Keep wash water out of a valve's position indicator without hiding it. The red indicator is 8 mm across and rises to 171 mm above the pipe's axis. Round it stands a steel guard with two windows from 157 to 175 mm; its bore is 14 mm, its inner roof is at 176.5 mm and its foot, a flat ring 14 to 18.8 mm across, stops at 139 mm. Below the foot lies a 19 mm well with its floor at 135.4 mm, holding an O-ring of 15 x 2 mm. The guard clamps the part onto that ring. Hot water and foam hit it daily through the windows. The yearly number is 3,000.

It has to be clear, tough and closed at the top, which suggests a thimble in injection moulded polycarbonate; 3,000 a year can carry a simple mould. The pin gate sits in the crown, where the guard's roof hides its mark.

The thimble is 13.6 mm across at its foot, so it slips into the guard, and tapers by 0.6 degrees to leave the mould. The wall is an even 1.3 mm, and the indicator keeps about 1 mm of air all round. The top ends at 175.5 mm, 1 mm under the guard's roof, so that only the flange is clamped.

That flange is 18.6 mm across and 2 mm thick. Under the guard's foot it leaves the O-ring 1.6 mm, a squeeze of 20%. Polycarbonate's life under the plant's foam is to be tested.

CAD program (FreeCAD, mm):

```python
"""Sight cap."""

import math

import FreeCAD as App
import Part
from FreeCAD import Vector

GUARD_FOOT_Z = 139
CAP_D, CAP_WALL, CAP_TOP_Z, CAP_DRAFT = 13.6, 1.3, 175.5, 0.6
CAP_FLANGE_D, CAP_Z = 18.6, GUARD_FOOT_Z - 2


def ring(outer, inner, z0, z1):
    base = Vector(0, 0, z0)
    return Part.makeCylinder(outer / 2, z1 - z0, base).cut(
        Part.makeCylinder(inner / 2, z1 - z0, base)
    )


height = CAP_TOP_Z - CAP_Z
top_r = CAP_D / 2 - height * math.tan(math.radians(CAP_DRAFT))

cap = Part.makeCone(CAP_D / 2, top_r, height, Vector(0, 0, CAP_Z))
top_edges = [e for e in cap.Edges if e.CenterOfMass.z > CAP_TOP_Z - 0.01]
cap = cap.makeFillet(2, top_edges)
open_faces = [f for f in cap.Faces if f.CenterOfMass.z < CAP_Z + 0.01]
cap = cap.makeThickness(open_faces, -CAP_WALL, 1e-4)
cap = cap.fuse(ring(CAP_FLANGE_D, CAP_D - CAP_WALL, CAP_Z, GUARD_FOOT_Z))

result = cap.removeSplitter()
Part.show(result)
```
